Air enters and leaves a robot's electronics tower through two vents, each a stack of ten slots 88 mm long and 71 mm high overall, and this part must keep spray and dust out of both, so 200 are needed a year. Behind one vent a 92 mm square fan stands on four posts, 7.1 mm thick, that hold it 4 mm off the wall at the corners of an 82.5 mm square centred on the slots; the other vent has neither fan nor posts, only the flat inside of the wall round its slots, with self-adhesive hook tape on it to hold the part. Depot staff take the parts out for washing, without removing the fan.

It has to pass air freely and be washable, so I use open-cell polyurethane foam, cut by laser from sheet. At 5 mm thick it is squeezed lightly in the 4 mm gap under the fan.

The pad is 104 x 82.5 mm. It covers the slots with 8 mm to spare at each end and almost 6 mm above and below, so air can't easily slip round the edge.

The posts' centres fall exactly on its upper and lower edges. The 7.5 mm holes there become open half-round notches, which hold the pad in place yet let the soft foam be pulled out past the posts. The same pad serves the vent without a fan, so the depot stocks one kind. Its notches hold nothing there; it clings to the hook tape, which must stay clear of the slots, and peels off for washing. How well it stops spray has to be tested.

The part in CadQuery (millimetres):

```python
"""Vent filter. Open-cell foam behind a vent: it lets air through, and keeps spray and dust out."""

import cadquery as cq

STANDOFF_HOLE = {3: 4.2, 4: 7.1}
FAN_HOLES = 82.5
FILTER, FILTER_T = (104, FAN_HOLES), 5

mat = (
    cq.Workplane("XY")
    .box(*FILTER, FILTER_T, centered=(True, True, False))
    .edges("|Z")
    .fillet(4)
    .faces(">Z")
    .workplane()
    .rarray(FAN_HOLES, FAN_HOLES, 2, 2)
    .hole(STANDOFF_HOLE[4] + 0.4)
)

result = mat
```
